- Function: to snap a drone's folding arm into place, open and folded, 119.5° apart.
- It turns with the arm and slides along the hinge pin. The pin is 4 mm across, slightly more at its foot.
- The arm's bore is 9.3 mm, with two opposite keyways that take keys 2 mm wide, reaching 5.6 mm from the axis.
- On the fixed pivot's face a straight ridge runs right across the axis: 0.6 mm high, 0.8 mm wide at its crest, flanks at 52° to the face, 8.2 mm long.
- A coil spring, 8.4 mm outside and 6 mm inside, presses on the back with 54 N. The cam may lift 0.6 mm.
- The detent must hold at least twice the motor's reaction of 0.11 N·m.
- Greased, dusty, worked by hand several times a day.
- Two per aircraft, 4,000 a year.

Two grooves in one face do the work. Since the ridge runs right across, positions 119.5° apart need grooves only 60.5° apart, at 30.25° to each side of the keys, and clear of them.

The grooves have the ridge's 52° flanks but are 0.63 mm deep. The ridge enters by 0.5 mm, so the flanks bear and not the bottom, and the ridge has no play in its groove. Turning out takes 54 N x tan(52° + 6°) x 4 mm = 0.35 N·m, three times the motor's reaction.

The flanks slide under load, so the part is steel, pressed, sintered and hardened. Keys, grooves and bore all lie along the pressing direction, so the press forms them without machining.

The disc is 9 mm across and 2.6 mm thick, which leaves about 2 mm under the grooves. The 4.4 mm bore slides freely on the pin.

The model, in FreeCAD:

```python
"""Front cam."""

import math
import FreeCAD as App
import Part
from FreeCAD import Vector

FRONT_FOLD = 119.5
CAM_D = 9
CAM_H = 2.6
CAM_KEY = (2, 5.6)
CAM_LIFT = 0.5
RIDGE_W = 0.8
CAM_FLANK, CAM_KEYS = {"front": 52, "rear": 40}, {"front": (0, 180), "rear": (158, 202)}
CAM_BORE = {"front": 4.4, "rear": 5.2}


def ridge(end, length, at, deeper=0.0):
    """A detent's ridge along x on the plane's face, or the steel of its groove, which is deeper so that the flanks bear."""
    def half(z):
        return RIDGE_W / 2 + (CAM_LIFT + 0.1 - z) / math.tan(math.radians(CAM_FLANK[end]))

    z0, z1 = -0.2, CAM_LIFT + 0.1 + deeper
    corners = [(half(z0), z0), (half(z1), z1), (-half(z1), z1), (-half(z0), z0)]
    points = [Vector(-length / 2, y, z) for y, z in corners]
    profile = Part.Face(Part.makePolygon(points + points[:1]))
    return profile.extrude(Vector(length, 0, 0)).transformed(at.toMatrix())


def cam_plan(end, z0, z1):
    disc = Part.makeCylinder(CAM_D / 2, z1 - z0, Vector(0, 0, z0))
    key = Part.makeBox(CAM_KEY[1], CAM_KEY[0], z1 - z0, Vector(0, -CAM_KEY[0] / 2, z0))
    upright = [e for e in key.Edges if e.BoundBox.ZLength > (z1 - z0) / 2]
    key = key.makeFillet(0.4, upright)
    keys = [key.rotated(Vector(0, 0, 0), Vector(0, 0, 1), a) for a in CAM_KEYS[end]]
    return disc.multiFuse(keys).removeSplitter()


def cam(end, *grooves):
    """Slides on two keys; its grooves snap on the pivot's ridge with the arm open and folded."""
    part = cam_plan(end, 0, CAM_H)
    for a in grooves:
        at = App.Placement(Vector(0, 0, -0.1), App.Rotation(Vector(0, 0, 1), a))
        part = part.cut(ridge(end, 14, at, 0.13))
    part = part.cut(Part.makeCylinder(CAM_BORE[end] / 2, CAM_H + 2, Vector(0, 0, -1)))
    return part.removeSplitter()


result = cam("front", -(180 - FRONT_FOLD) / 2, (180 - FRONT_FOLD) / 2)
Part.show(result)
```
